Between the two cheeks of a robot's shoulder there is an access hole in the roof. It has to be closed after assembly, under an arm that swings close above it.

- The roof is a cast, unmachined ridge. From the ridge line it falls 9° to the front and 31° to the rear.
- The hole is 90 mm across, cast with a vertical axis. Its centre is 14 mm in front of the ridge.
- The cheeks are 122 mm apart.
- Four M3 threads: 38 mm down each slope from the ridge, and 45 mm to each side of the middle.
- The swinging arm leaves about 2 mm above the roof at the front edge of the closure, and 3.5 mm at the screws.
- It carries no load, but must keep a 1 mm wire out. Service staff remove it with a hex key.
- 1,200 a year, for indoor use.

Only a thin sheet fits under the arm. In 1.5 mm steel the lid leaves about 0.5 mm at its front edge, and with 1.65 mm button heads the screws stand 3.15 mm high, inside the 3.5 mm allowed.

One bend of 40° (9 + 31) lays the sheet on both slopes. The hole reaches 59 mm in front of the ridge and 31 mm behind it, or about 60 and 36 mm along the slopes. Legs of 66 and 48 mm cover it with 6 and 12 mm to spare. The width of 110 mm laps the hole by 10 mm on each side and stays 6 mm off the cheeks.

The roof is as cast and a bend angle varies, so the holes are 4 mm for M3 screws and give 0.5 mm each way. DC01 is laser cut, bent once and painted.

The part in FreeCAD (millimetres):

```python
"""Shoulder lid. Its origin is the ridge, and its front leg lies along -x."""

import math
import FreeCAD as App
import Part
from FreeCAD import Vector

STRAP_THICKNESS = 1.5
ROOF_SLOPES = (9, 31)
LID, LID_SCREWS = (66, 48, 110), (38, 45)  # front leg, rear leg and width; screws from the ridge and from the middle
LID_HOLE = 4  # wide for M3, as the lid is bent and lies on cast faces

(front, rear, width), t, bend = LID, STRAP_THICKNESS, math.radians(sum(ROOF_SLOPES))
up = Vector(0, 0, 1)
along = Vector(math.cos(bend), 0, -math.sin(bend))
normal = Vector(math.sin(bend), 0, math.cos(bend))
middle = Vector(math.sin(bend / 2), 0, math.cos(bend / 2))

# both bend radii share one centre below the ridge
centre = Vector(-t * math.tan(bend / 2), 0, -t)
inner = [centre + direction * t for direction in (up, middle, normal)]
outer = [centre + direction * (2 * t) for direction in (normal, middle, up)]
front_bottom, front_top = Vector(-front, 0, 0), Vector(-front, 0, t)
rear_bottom = along * rear
rear_top = rear_bottom + normal * t

side = Part.Wire([
    Part.LineSegment(front_bottom, inner[0]).toShape(),
    Part.Arc(*inner).toShape(),
    Part.LineSegment(inner[2], rear_bottom).toShape(),
    Part.LineSegment(rear_bottom, rear_top).toShape(),
    Part.LineSegment(rear_top, outer[0]).toShape(),
    Part.Arc(*outer).toShape(),
    Part.LineSegment(outer[2], front_top).toShape(),
    Part.LineSegment(front_top, front_bottom).toShape(),
])
lid = Part.Face(side).translated(Vector(0, -width / 2, 0)).extrude(Vector(0, width, 0))

holes = []
for y in (-LID_SCREWS[1], LID_SCREWS[1]):
    holes.append(Part.makeCylinder(LID_HOLE / 2, t, Vector(-LID_SCREWS[0], y, 0), up))
    holes.append(Part.makeCylinder(LID_HOLE / 2, t, along * LID_SCREWS[0] + Vector(0, y, 0), normal))

result = lid.cut(holes)
Part.show(result)
```
